The base of a 125 g toy quadcopter carries its works on four arms, set diagonally, and takes a 1 m fall (1.2 J) on one corner; 100,000 a year. From the seam's centre, in mm, the cover's 3.4 bosses end at heights 6.5 and 3, at 33 and 76 along each arm; each drive's deck sits at -1.6 about a rotor axis at 106, held on radius 14 by 1.65 holes at ±100 degrees and a 1.7 screw at -11, counted anticlockwise from the arm's outward line, and its shaft ends at -10.2; 22 x 8 lenses seat at 55, height -6.5, held by a 1.4 screw 14 inward of their middle and a 1.6 hole 14 outward; the flight board lies at 0.5 on 2 mm holes at (±12, ±18), and its switch lever and camera socket face out through the right waist at x 5.2 and -6, height -1.7. A cell up to 43 x 25 x 9 and its plug load from below, past a door at -13 with a 10 x 1 front tongue and a rear M2 screw at x -28.2, and a camera hangs to -22.4.

Drives, board and cover locate on this piece, so it is one ABS moulding that draws along z. Posts, ribs and wells have 0.7 degrees of draft, and the skin is 0.95 mm thick.

The bay is 51 x 26.2 mm. A wall leaves 44 mm for the cell and a compartment behind it for the plug. The wall stops short of one side, so the leads pass its end. Hollows at both sides let finger and thumb grip the cell.

Sockets 1.2 mm deep centre the cover's bosses, and chamfered teeth on the arm ribs line up the rims. Pins of 1.4 mm locate each drive, and a screw well lies under its third fixing.

A finned foot under each pod reaches -25.5, which keeps the camera 3.1 mm off the floor. The fins spread a landing into the pod's floor.

Three board posts take screws, and the fourth is a pin. The door's tongue gets a pocket open to the inside, so the core can form it without a slide. The M2 screw gets a hole for a heat-set insert.

The part in build123d (millimetres):

```python
"""Lower shell."""

import collections
import functools
import math
from build123d import *

DRAFT = 0.7
SLOPE = math.tan(math.radians(DRAFT))
WALL = 0.95
LEAD = 0.3  # the chamfer that leads a pin, peg or boss into its hole
UP, DOWN = 1, -1
BASE = (Align.CENTER, Align.CENTER, Align.MIN)
ARMS = {"front left": (45, -1, 292), "front right": (-45, 1, 181), "rear right": (-135, -1, 314), "rear left": (135, 1, 224)}
ROTOR_X = 106
RIM = [(22.6, 22.6), (34, 16), (50, 13.2), (66, 10.4), (84, 8.3)]
CROWN = {UP: (18, 8.5, 40, 2, 3.3), DOWN: (12.7, 6.3, 62, 5, 2.8)}
LEAN = 0.03  # the draft of the flanks at the seam
NECK = [(79, 9.2, 11, 8.3), (83, 9.1, 10.9, 8.3), (87, 9.2, 10.5, 8.2), (91, 9.9, 9.3, 8), (96, 11.5, 6, 7)]  # x, half width, height, depth
NECK_FULL = 3.1
GILL_PITCH, GILL_W, GILL_L, GILL_STAGGER = 2.6, 1.1, 6, 0.4
GILLS = {UP: (49, 9.2, 4.5), DOWN: (39.5, 6.6, 7.5)}  # x and inner end of the middle one, and the height at which they end
POD_X, POD_R = 107.8, 17.8
POD = {UP: (8, 4, 2), DOWN: (12.5, 5.5, 5)}  # height, edge radius, lean of the side
HOOD_X, HOOD_R, HOOD_TOP, HOOD_MOUTH, HOOD_BLEND = 93, 6.4, 17, 94.6, 1.5
WELL_X, WELL_R, WELL_DEPTH = 92.3, 6.9, 13  # room for the pinion
FLOOR_HOLE_D, FLOOR_HOLE_R, FLOOR_HOLE_SPREAD = 3.4, 6.5, 20  # two between each pair of the foot's fins
FOOT_DEPTH, FOOT_D, FIN_T, FIN_R, FIN_ANGLES = 25.5, 3.2, 1.1, 10, (0, 120, 240)  # the feet keep the camera 3 off the ground
PILOT = 1.35
CLEAR = 1.9
BOSS_D = 3.4
SMALL_L = 5
SMALL_PILOT = 1.1
SMALL_BOSS_D = 3
SINK_D, SINK_FLOOR, SPIGOT, SPIGOT_PLAY = 3.6, 1.2, 1.2, 0.25  # the wells in which the shell screws sit
ARM_SCREWS = [(33, 6.5), (76, 3)]  # x, and the height at which the bosses meet
RIB_T, RIB_TOP, TOOTH_H, TOOTH_W = 0.95, -0.5, 2, 2
NOTCH_Y, NOTCH_W, NOTCH_Z = 4.3, 1.4, -4.2  # slots that pinch a motor's twisted pair, 1.6 across, over the light's
GEAR_Z = -10.2
END_FLOAT, THRUST_D = 0.6, 3  # between the lower bush and the thrust pad on the pod's floor
DECK_R = 14
DECK_T = 1.6
POD_SCREW_ANGLE = -11
DECK_PIN_ANGLE = 100
PIN_D = 1.4
LENS_X = 55
LENS_L = 22
LENS_W = 8
LENS_SEAT = -6.5
LENS_FIX = 14  # from its middle to the screw and to the pin
CELL_ROOM = 44
BAY_REAR, BAY_FRONT, BAY_W, BAY_SEAT, BAY_ROOF, BAY_CORNER, PLINTH = -25.5, 25.5, 26.2, -13, -2.5, 0.8, 1.4
STOP_X, STOP_Y, STOP_Z = BAY_FRONT - CELL_ROOM, 3, -11  # the wall between the cell and its plug; the leads pass its end
FINGER_W, FINGER_SPAN, FINGER_CORNER, FINGER_Z = 15, 37, 6, -5.5  # hollows in which finger and thumb take the cell by its sides
VENTS, VENT_W, VENT_CORNER, SPRUE_HOLE = [(-16.5, -5.5), (5.5, 23)], 20, 2, 5  # in the bay's roof
DOOR_T = 1
KEEPER_X, TONGUE_L, TONGUE_W, TONGUE_PLAY = BAY_FRONT + 1.3, 1.5, 10, 0.15  # the door's tongue lies in a keeper ahead of the bay
DOOR_SCREW_X = -28.2
INSERT_D = 3
INSERT_BOSS_D = 5.4
BOARD_Z = 0.5
BOARD_FIX_X = 12
BOARD_FIX_Y = 18
BOARD_HOLE = 2
BOARD_SCREWS = [(BOARD_FIX_X, BOARD_FIX_Y), (-BOARD_FIX_X, BOARD_FIX_Y), (-BOARD_FIX_X, -BOARD_FIX_Y)]
BOARD_PIN = (BOARD_FIX_X, -BOARD_FIX_Y)
SWITCH_X = 5.2
SWITCH_Y = -27.7
SWITCH_MID = 2.2
SWITCH_TRAVEL = 2
Connector = collections.namedtuple("Connector", "count pitch width height mated hole")
CAMERA_PLUG = Connector(4, 1.25, 3.2, 4.2, 9.2, 0.5)  # 1.25 mm wire-to-board, side entry, with a moulded grip
CAMERA_SOCKET = (-6, SWITCH_Y, 0)
CAMERA_SOCKET_DROP = 2.2
POWER_PADS = [(-24.7, -8.4), (-23.4, -11.2)]


def polar(r, angle, x=0):
    return x + r * math.cos(math.radians(angle)), r * math.sin(math.radians(angle))


ON_ARMS = [Rot(0, 0, angle) for angle, _, _ in ARMS.values()]
POD_SCREW = polar(DECK_R, POD_SCREW_ANGLE, ROTOR_X)
DECK_PINS = [polar(DECK_R, way * DECK_PIN_ANGLE, ROTOR_X) for way in (1, -1)]


def post(d, root, tip, mode=Mode.ADD):
    """A drafted boss, or the hole that a drafted core pin leaves: d across at height tip, wider toward root."""
    radii = (d / 2 + abs(tip - root) * SLOPE, d / 2)
    with Locations((0, 0, min(root, tip))):
        Cone(*(radii if root < tip else radii[::-1]), abs(tip - root), align=BASE, mode=mode)


def peg(d, root, tip):
    """A drafted pin or boss with a lead-in chamfer at its tip."""
    way = math.copysign(1, tip - root)
    post(d, root, tip - way * LEAD)
    with Locations(Plane((0, 0, tip), z_dir=(0, 0, -way))):
        Cone(d / 2 - LEAD, d / 2, LEAD, align=BASE)


def lead_in(d, face, way, mode=Mode.SUBTRACT):
    """The countersink of a hole that runs up or down from the height face."""
    with Locations(Plane((0, 0, face), z_dir=(0, 0, way))):
        Cone(d / 2 + LEAD, d / 2 - LEAD, 2 * LEAD, align=BASE, mode=mode)


def bore(d, low, high, mode=Mode.SUBTRACT):
    with Locations((0, 0, low)):
        Cylinder(d / 2, high - low, align=BASE, mode=mode)


def block(length, width, root, tip, corner=0):
    """A drafted rib or pocket: length by width at height tip, larger toward root."""
    with BuildPart() as part:
        for z, more in ((root, abs(tip - root) * SLOPE), (tip, 0)):
            with BuildSketch(Plane.XY.offset(z)):
                if corner:
                    RectangleRounded(length + 2 * more, width + 2 * more, corner + more)
                else:
                    Rectangle(length + 2 * more, width + 2 * more)
        loft(ruled=True)
    return part.part


def beyond(side, z=0, reach=400):
    """All that lies above or below the height z."""
    return Solid.make_box(reach, reach, reach / 4, Plane((-reach / 2, -reach / 2, z - (side < 0) * reach / 4)))


RIM_LINE = Edge.make_spline([Vector(*p) for p in RIM], [Vector(1, -1), Vector(1, -0.12)])
QUARTER = [math.sin(math.radians(7.5 * k)) for k in range(13)]


def flank(side, wall):
    """An eighth of the body: sections fan out from the arm's ridge to the rim, from the waist to the neck."""
    top, low, halfway, fall, full = CROWN[side]
    reach, sections = RIM[-1][0], []
    for k in range(13):
        ridge = Vector(reach * k / 12, 0)
        rim = RIM_LINE @ (k / 12) + (RIM_LINE % (k / 12)).cross(Vector(0, 0, 1)) * wall
        rim = Vector(reach, rim.Y) if k == 12 else rim
        points = []
        for t in QUARTER:
            p = ridge + (rim - ridge) * t
            height = low + (top - low) / (1 + (p.length / halfway) ** fall) - wall
            rise = math.sqrt(1 - abs(p.X * p.Y / (rim.X * rim.Y)) ** full) if t < 1 else 0
            points.append(p - (rim - ridge).normalized() * (LEAN * height * rise * t) + Vector(0, 0, side * height * rise))
        sections.append(Wire([Edge.make_spline(points, parameters=list(range(13)))]))
    return Shell.make_loft(sections).face()


@functools.cache
def hull(side, wall):
    """One arm's quarter of the back or the belly, as a solid."""
    flanks = [flank(side, wall)]
    flanks.append(flanks[0].mirror(Plane.XZ))
    foot = lambda edge: min(edge @ 0, edge @ 1, key=lambda p: side * p.Z)
    centre = Vector()
    arch, waists = ([face.edges().sort_by(Axis.X)[k] for face in flanks] for k in (-1, 0))
    chord, spokes = Edge.make_line(*map(foot, arch)), [Edge.make_line(centre, foot(edge)) for edge in waists]
    mast = Edge.make_line(centre, max(waists[0] @ 0, waists[0] @ 1, key=lambda p: side * p.Z))
    rims = [min(face.edges(), key=lambda e: side * (e @ 0.5).Z) for face in flanks]
    flat = [[*arch, chord], [*rims, chord, *spokes], *[[waist, spoke, mast] for waist, spoke in zip(waists, spokes)]]
    return Solid(Shell([*flanks, *[Face(Wire(edges)) for edges in flat]])).fix()


def neck(side, wall):
    """From the collar into the pod."""
    sections = []
    for k, (x, half, height, depth) in enumerate(NECK):
        x, half, height = x + wall * (k == 0), half - wall, (height if side == UP else depth) - wall
        across = [-t for t in QUARTER[:0:-2]] + QUARTER[::2]
        rises = [height * math.sqrt(1 - abs(t) ** NECK_FULL) for t in across]
        points = [Vector(x, (half - LEAN * rise) * t, side * rise) for t, rise in zip(across, rises)]
        sections.append(Wire([Edge.make_spline(points, parameters=list(range(13))), Edge.make_line(points[-1], points[0])]))
    return Solid.make_loft(sections)


def cup(x, radius, height, edge, lean, side, wall):
    """A round body with a leaning side and a rounded edge."""
    slope, top = math.tan(math.radians(lean)), height - wall
    with BuildPart() as part:
        with BuildSketch(Plane.XZ):
            with BuildLine():
                Polyline((x, 0), (x + radius - wall, 0), (x + radius - wall - top * slope, top * side), (x, top * side), close=True)
            make_face()
            fillet(vertices().filter_by(lambda v: v.X > x + 1 and v.Y * side > 1), max(edge - wall, 0.3))
        revolve(axis=Axis((x, 0, 0), (0, 0, 1)), revolution_arc=360)
    return part.part


MOUTH = Plane((HOOD_MOUTH, 0, HOOD_TOP), z_dir=(1, 0, 0.05))  # the open face of the motor's hood


@functools.cache
def skin(side, wall=0):
    """One arm with its pod, above or below the seam, as one solid; or what lies wall inside it."""
    with BuildPart() as arm:
        if side == UP:
            add(cup(HOOD_X, HOOD_R, HOOD_TOP, 1, 1, side, wall))
            split(bisect_by=MOUTH, keep=Keep.BOTTOM)
        else:
            add(cup(WELL_X, WELL_R, WELL_DEPTH, 2, 3, side, wall))
        add(cup(POD_X, POD_R, *POD[side], side, wall))
        add(neck(side, wall))
        if side == UP and not wall:  # the hood grows out of the neck
            fillet(edges().sort_by_distance((HOOD_X - HOOD_R, 0, NECK[2][2]))[0], HOOD_BLEND)
        add(hull(side, wall))
    return arm.part


def gills(side):
    """Three slots in each flank of an arm, staggered as the arm narrows."""
    x, y, end = GILLS[side]
    with BuildPart() as slots:
        with Locations(*[(x + k * GILL_PITCH, way * (y + GILL_L / 2 - k * GILL_STAGGER)) for k in (-1, 0, 1) for way in (1, -1)]):
            add(block(GILL_W, GILL_L, side * HOOD_TOP, side * end, 0.5))
    return slots.part


def rim_at(x):
    """The arm's half width at the seam."""
    return RIM_LINE.intersect(Plane.YZ.offset(x)).vertex().Y


def bay(more=0):
    """The cell's bay as a solid, with more all round."""
    with BuildPart() as room:
        with Locations(((BAY_FRONT + BAY_REAR) / 2, 0)):
            add(block(BAY_FRONT - BAY_REAR + 2 * more, BAY_W + 2 * more, BAY_SEAT - 1, BAY_ROOF + more, BAY_CORNER + more))
        add(block(FINGER_W + 2 * more, FINGER_SPAN + 2 * more, BAY_SEAT - 1, FINGER_Z + more, FINGER_CORNER + more))
    return room.part


def bay_outline(lap):
    """What laps round the bay and the door's screw: the plinth, or the door that covers it."""
    with BuildSketch() as outline:
        with Locations(((BAY_FRONT + BAY_REAR) / 2, 0)):
            RectangleRounded(BAY_FRONT - BAY_REAR + 2 * lap, BAY_W + 2 * lap, BAY_CORNER + lap)
        RectangleRounded(FINGER_W + 2 * lap, FINGER_SPAN + 2 * lap, FINGER_CORNER + lap)
        with Locations((DOOR_SCREW_X + 1, 0)):
            SlotCenterToCenter(2, INSERT_BOSS_D)
    return outline.sketch


def keeper_window():
    """The pocket for the door's tongue. It is open to the inside of the shell, from where it is moulded."""
    length = TONGUE_L + 0.3
    return Pos(KEEPER_X - 0.1 + length / 2, 0) * block(length, TONGUE_W + 0.4, BAY_ROOF, BAY_SEAT - DOOR_T - TONGUE_PLAY)


def waist_notches():
    """The notches in the right waist for the switch's lever and the camera's socket."""
    y = -RIM[0][0] * math.sqrt(2)
    return [Pos(SWITCH_X, y) * block(SWITCH_TRAVEL + 3, 6, 1, BOARD_Z - SWITCH_MID - 1.25),
            Pos(CAMERA_SOCKET[0], y) * block(plug_length(CAMERA_PLUG) + 0.5, 6, 1, BOARD_Z - CAMERA_SOCKET_DROP - CAMERA_PLUG.width / 2 - 0.2)]


def lens_window(more=0):
    return Pos(LENS_X, 0) * block(LENS_L + 0.3 + 2 * more, LENS_W + 0.3 + 2 * more, BAY_SEAT - 1, LENS_SEAT, LENS_W / 2 + 0.1 + more)


def screw_wells(more=0):
    """The wells in one arm, from outside up to the heads of its screws."""
    with BuildPart() as wells:
        for at, floor in [((x, 0), meet) for x, meet in ARM_SCREWS] + [(POD_SCREW, -DECK_T)]:
            with Locations(at):
                post(SINK_D + 2 * more, BAY_SEAT - 1, floor - SINK_FLOOR + more)
    return wells.part


def arm_rib(x):
    """A rib across the arm. Its ends stand up as chamfered teeth that line up the rims; two slots hold the leads while the shell is closed."""
    half, floor, slot = rim_at(x) - WALL - 0.3, BAY_SEAT - 1, NOTCH_W / 2
    with BuildPart() as rib:
        with BuildSketch(Plane.YZ):
            with BuildLine():
                Polyline((0, floor), (half + 2, floor), (half + 2, RIB_TOP), (half, RIB_TOP), (half, TOOTH_H - 1), (half - 2 * LEAD, TOOTH_H),
                         (half - TOOTH_W + LEAD, TOOTH_H), (half - TOOTH_W, RIB_TOP), (0, RIB_TOP), close=True)
            make_face()
            with Locations((NOTCH_Y, 0)):
                right = [(slot, NOTCH_Z), (slot + 0.03, RIB_TOP - 2 * LEAD), (slot + 0.03 + LEAD, RIB_TOP)]
                Polygon(*right, *[(-y, z) for y, z in right[::-1]], align=None, mode=Mode.SUBTRACT)
            mirror(about=Plane.YZ)
        extrude(amount=RIB_T, both=True)
        add(block(RIB_T, 2 * half + 6, floor - 1, TOOTH_H + 0.5), mode=Mode.INTERSECT)
    return rib.part


def foot():
    """A pod's foot: a stud with three fins, which lead a landing into the rim of the floor."""
    depth = POD[DOWN][0]
    floor, toe = WALL / 4 - depth, 1.5 - FOOT_DEPTH
    with BuildPart() as fin:
        with Locations((FIN_R / 2, 0)):
            add(block(FIN_R, FIN_T, floor, toe))
        split(bisect_by=Plane((FIN_R - 0.3, 0, -depth), z_dir=(toe + depth, 0, FIN_R - FOOT_D / 2)))
    with BuildPart() as part:
        post(FOOT_D, floor, -FOOT_DEPTH)
        fillet(edges().sort_by(Axis.Z)[0], 0.9)
        with Locations(*[Rot(0, 0, angle) for angle in FIN_ANGLES]):
            add(fin.part)
    return part.part


def make_lower_arm():
    """A quarter of the lower shell."""
    floor = BAY_SEAT - 1
    with BuildPart() as bosses:
        for x, meet in ARM_SCREWS:
            with Locations((x, 0)):
                add(arm_rib(x))
                post(SINK_D + 2 * RIB_T, floor, meet + SPIGOT)
                bore(BOSS_D + SPIGOT_PLAY, meet, meet + SPIGOT)
                lead_in(BOSS_D + SPIGOT_PLAY, meet + SPIGOT, DOWN)
                bore(CLEAR, meet - 2, meet)
        with Locations(POD_SCREW):
            post(SINK_D + 2 * RIB_T, floor, -DECK_T)
            bore(CLEAR, -DECK_T - 2, 0)
        with Locations(*DECK_PINS):
            post(PIN_D + 1.1, floor, -DECK_T)
            peg(PIN_D, -DECK_T, 2.3)
        with Locations((ROTOR_X, 0)):  # the shaft rests on this pad, also while its propeller is off
            post(THRUST_D, floor, GEAR_Z - END_FLOAT / 2)
        add(lens_window(RIB_T))
        with Locations((LENS_X - LENS_FIX, 0)):
            post(SMALL_BOSS_D + 1, floor, LENS_SEAT)
            bore(SMALL_PILOT, LENS_SEAT - SMALL_L + 1.1, LENS_SEAT)
        with Locations((LENS_X + LENS_FIX, 0)):
            post(SMALL_BOSS_D + 1, floor, LENS_SEAT)
            peg(PIN_D, LENS_SEAT, LENS_SEAT + 2.5)
    with BuildPart() as arm:
        add(skin(DOWN))
        add(skin(DOWN, WALL) - bosses.part, mode=Mode.SUBTRACT)
        add(bosses.part & beyond(UP))
        add([screw_wells(), lens_window(), gills(DOWN)], mode=Mode.SUBTRACT)
        with Locations(*[polar(FLOOR_HOLE_R, fin + 60 + way * FLOOR_HOLE_SPREAD, POD_X) for fin in FIN_ANGLES for way in (1, -1)]):
            bore(FLOOR_HOLE_D, floor, GEAR_Z)
        with Locations((POD_X, 0)):
            add(foot())
    return arm.part


def cell_stop():
    """The flat wall behind the cell, with a lead-in along its free edge."""
    width = BAY_W / 2 + STOP_Y + 1
    with BuildPart() as stop:
        with Locations((STOP_X - RIB_T / 2, STOP_Y - width / 2)):
            add(block(RIB_T, width, BAY_ROOF + 1, STOP_Z))
        chamfer(edges().group_by(Axis.Z)[0].sort_by(Axis.X)[-1], 0.45)
    return stop.part


def plug_length(kind):
    return (kind.count - 1) * kind.pitch + 3


floor = BAY_SEAT - 1
with BuildPart() as middle:
    add(bay(WALL))
    with Locations(*BOARD_SCREWS):
        post(BOSS_D, floor, BOARD_Z)
        post(PILOT - 0.1, BOARD_Z, BOARD_Z - 10, Mode.SUBTRACT)
    with Locations(BOARD_PIN):
        post(BOSS_D - 0.8, floor, BOARD_Z)
        peg(BOARD_HOLE - 0.25, BOARD_Z, BOARD_Z + 2)
    add(beyond(UP) + [arm * hull(DOWN, WALL / 4) for arm in ON_ARMS], mode=Mode.INTERSECT)
with BuildPart() as plinth:  # with the keeper for the door's tongue
    extrude(Pos(0, 0, BAY_SEAT) * bay_outline(PLINTH), amount=10, taper=-DRAFT)
    length = TONGUE_L + 0.2 + RIB_T
    with Locations((KEEPER_X + length / 2, 0)):
        add(block(length, TONGUE_W + 0.4 + 2 * RIB_T, BAY_ROOF - 2, BAY_SEAT - DOOR_T - TONGUE_PLAY - RIB_T, 0.4))
    add([arm * hull(DOWN, WALL / 2) for arm in ON_ARMS], mode=Mode.SUBTRACT)
with BuildPart() as room:  # the bay and what opens from it
    add(bay())
    add(cell_stop(), mode=Mode.SUBTRACT)
    with BuildSketch(Plane.XY.offset(BAY_ROOF - 1)):
        for rear, front in VENTS:
            with Locations(((rear + front) / 2, 0)):
                RectangleRounded(front - rear, VENT_W, VENT_CORNER)
        Circle(SPRUE_HOLE / 2)  # left where the sprue is drilled out, so that no stub meets the cell
        with Locations((Vector(POWER_PADS[0]) + Vector(POWER_PADS[1])) / 2 + Vector(0.8, 1)):  # for the pigtail
            RectangleRounded(4, 7.5, 1)
    extrude(amount=3)
    with Locations((DOOR_SCREW_X, 0)):
        bore(INSERT_D - 0.04, floor, BAY_ROOF, Mode.ADD)
        lead_in(INSERT_D - LEAD, BAY_SEAT, UP, Mode.ADD)
    add([keeper_window(), *waist_notches()])
with BuildPart() as shell:
    with Locations(*ON_ARMS):
        add(make_lower_arm())
    add(plinth.part)
    add(middle.part)
    add(room.part, mode=Mode.SUBTRACT)

result = shell.part
```
